- Turns the steered wheel of an industrial truck: it sits on the steering motor's output shaft and drives a ring gear.
- Ring gear: module 2.5, 100 teeth, 20° pressure angle, 25 mm wide, 150 mm from the shaft's axis. Ratio 5:1.
- Datum: the ring gear's lower face.
- Shaft: from above, Ø20 with a 6 mm key 30 mm long. Its Ø25 shoulder is at 41 mm, its end at 7.5 mm, with an M6 thread for a Ø28 × 3 washer and a screw head 3.3 mm high.
- Above the teeth, from 28 mm up, stands a fixed ring of Ø250 on the ring gear's axis.
- Below, a turning gearbox passes 5 mm under the datum.
- Torque at the ring: 190 N m, 380 N m peak, both ways. Greased, 5 to 40 °C.
- 200 a year.

Ratio and module give 20 teeth on a 50 mm pitch circle. At the peak the pinion passes 76 N m, or 3.0 kN at the teeth. With a form factor of 0.32 the root stress is 3,040 / (25 × 2.5 × 0.32) = 152 MPa, reversing. I use 42CrMo4, turned, hobbed and hardened, with the bore ground afterwards.

The neighbours shape the rest. Teeth carried up to the shoulder would hit the fixed ring: their tips reach to 122.5 mm from its axis, and its edge is at 125. So above the 25 mm of teeth the part narrows to a Ø40 hub, which clears by 5 mm.

Washer and screw head stack up to 6.3 mm, too much for the gap over the gearbox. They sink into a recess Ø30 × 7, which still leaves 6.9 mm of metal under the teeth.

The keyway is broached through. An M5 set screw in the hub bears on the key. The teeth are cut 0.15 mm thin for backlash.

The part in CadQuery (millimetres):

```python
"""Steering pinion. An end washer in its recess draws it against the shaft's shoulder; the set screw bears on the key."""

import math
import cadquery as cq


def polar(r, angle):
    return r * math.cos(math.radians(angle)), r * math.sin(math.radians(angle))


MODULE = 2.5
PINION_TEETH = 20
BACKLASH = 0.15
GEAR_W = 25
PINION_H = GEAR_W + 16
PINION_RECESS = (30, 7)
KEYWAY = (6, 12.8)


def gear_outline(teeth):
    """Involute teeth of 20 degrees, one of them on +x."""
    pitch = MODULE * teeth / 2
    base, root, tip = pitch * math.cos(math.radians(20)), pitch - 1.25 * MODULE, pitch + MODULE
    involute = lambda r: math.tan(math.acos(base / r)) - math.acos(base / r)
    half = lambda r: math.degrees((math.pi * MODULE / 2 - BACKLASH) / (2 * pitch) + involute(pitch) - involute(max(r, base)))
    low = max(base, root)
    mid = (low + tip) / 2
    sketch = cq.Workplane("XY")
    for k in range(teeth):
        at = 360 * k / teeth
        start = polar(root, at - half(root))
        sketch = sketch.lineTo(*start) if k else sketch.moveTo(*start)
        if low > root:
            sketch = sketch.lineTo(*polar(low, at - half(low)))
        sketch = (
            sketch.threePointArc(polar(mid, at - half(mid)), polar(tip, at - half(tip)))
            .lineTo(*polar(tip, at + half(tip)))
            .threePointArc(polar(mid, at + half(mid)), polar(low, at + half(low)))
        )
        if low > root:
            sketch = sketch.lineTo(*polar(root, at + half(root)))
    return sketch.close()


bore = cq.Workplane("XY").circle(20 / 2).extrude(PINION_H)
recess = cq.Workplane("XY").circle(PINION_RECESS[0] / 2).extrude(PINION_RECESS[1])
keyway = cq.Workplane("XY").center(KEYWAY[1] / 2, 0).rect(KEYWAY[1], KEYWAY[0]).extrude(PINION_H)
set_screw = cq.Workplane("YZ", origin=(20, 0, GEAR_W + 8)).circle(5 / 2).extrude(-10)

pinion = (
    gear_outline(PINION_TEETH)
    .extrude(GEAR_W)
    .union(cq.Workplane("XY", origin=(0, 0, GEAR_W)).circle(40 / 2).extrude(PINION_H - GEAR_W))
    .cut(bore)
    .cut(recess)
    .cut(keyway)
    .cut(set_screw)
)

result = pinion
```
